Beside the printing column, a gap at the top of a machine cabinet's back has to be closed, and the closing piece also carries a pressure regulator. From the gap's lower corner next to the column, it runs 844 mm to a post and 86 mm up to the underside of the top cover; that cover is folded down along the column side with an inside radius of 1.9 mm. The regulator's 45 mm threaded neck passes through 79 mm from the column side and 43 mm up, with a 50 mm square body behind and a panel nut in front. An operator turns and pulls its knob by hand, indoors. We need 60 a year.

This is a flat plate held along its edges, so it needs no folds: the 86 mm height is a short span for a hand's pull on the knob. I cut it by laser from 1.9 mm DC01 sheet, weld it in and coat it with the frame.

The outline follows the gap. Its upper corner on the column side is rounded to 3 mm, because a sharp corner would foul the 1.9 mm radius inside the cover's fold. A plate size for size with the gap would jam wherever the welded frame comes out a little tight. So this one is 1 mm shorter at the post's end and 0.5 mm lower at the top, 843 x 85.5 mm; the welds close what is left open.

The hole is 45.5 mm, a quarter of a millimetre free all round the neck. The square body and the panel nut grip the sheet from both sides and cover the hole's edge.

The part in CadQuery (millimetres):

```python
"""Right rear panel.

x = 0 is the middle of the cabinet, so the lower corner next to the column lies at x = 15.9.
z = 0 is the panel's lower edge, and y = 0 its outer face.
"""

import cadquery as cq

SKIN = 1.9
HEAVY = 15.88
HALF_L = 900
TOP_Z = 982
TUBE = 40
INNER_X = HALF_L - TUBE
ROOF_Z = TOP_Z - SKIN
PRINT_X = -278  # middle of the printing column
NOTCH_HALF, SEAT_Z = 292, 910  # the column stands in a notch of the cabinet
SEAT_UNDER = SEAT_Z - HEAVY
REGULATOR_AT = (95, 937)
REGULATOR_M = 45
END_PLAY, TOP_PLAY = 1, 0.5  # at the post and under the top cover, for a frame that comes out tight

edge = PRINT_X + NOTCH_HALF + SKIN

result = (
    cq.Workplane("XZ", origin=(edge, 0, 0))
    .rect(INNER_X - END_PLAY - edge, ROOF_Z - TOP_PLAY - SEAT_UNDER, centered=False)
    .extrude(SKIN)
    .faces("<X")
    .edges(">Z")
    .fillet(3)
    .faces("<Y")
    .workplane(origin=(REGULATOR_AT[0], 0, REGULATOR_AT[1] - SEAT_UNDER))
    .hole(REGULATOR_M + 0.5)
)
```
